The blades of a drone's propeller fold by hand. Each root swings on a bush round its bolt, between the hub and a cap plate. The bolt must be fully tight, yet the blade should turn with about 1 N m of drag.

The stack between hub and plate:
- Blade root, 12 mm thick, with a liner of 10.06 mm bore and 10 mm length.
- On each face of the root, a washer 1.5 mm thick under its spring. It rubs at a mean radius of 11 mm with a friction of about 0.2.
- On each washer, a disc spring that gives 235 N when pressed to 0.75 mm.

Also:
- The bolt has a plain 6 mm shank.
- At 3,000 rpm the blade pulls outward with about 4.5 kN.
- The root may rock by only 0.14 mm of play, so heights must hold within 0.02 mm.
- Rain, -20 to 45 °C. 4,800 a year.

If the bolt clamps the bush and nothing else, its tightness can't change the drag. The bush's length then sets the springs' height. At 235 N the two washer faces give 2 × 0.2 × 235 N × 11 mm = 1.0 N m, so I want each spring at 0.75 mm. The length is 12 + 2 × 1.5 + 2 × 0.75 = 16.5 mm, held to ±0.02 mm because any error goes straight into the root's play.

The outside is 10 mm, which leaves 0.06 mm in the liner. The blade's 4.5 kN over 10 × 10 mm presses it with 45 MPa. A 6.1 mm bore slips over the bolt.

Turning from bar gives both end faces the accuracy they need. 303 stainless cuts cleanly and keeps the running surface free of rust in rain. Outer edges have 0.3 mm chamfers, so the bush enters the liner without scraping it.

The model, in CadQuery:

```python
"""Blade bush."""

import cadquery as cq

ROOT_T = 12
WASHER_T = 1.5
BUSH_D = 10
BORE_D = 6.1
DISC_H = 0.75
BUSH_L = ROOT_T + 2 * WASHER_T + 2 * DISC_H
EDGE = 0.3

result = (
    cq.Workplane("XY")
    .circle(BUSH_D / 2)
    .extrude(BUSH_L)
    .faces("<Z or >Z")
    .edges()
    .chamfer(EDGE)
    .cut(cq.Workplane("XY").circle(BORE_D / 2).extrude(BUSH_L))
)
```
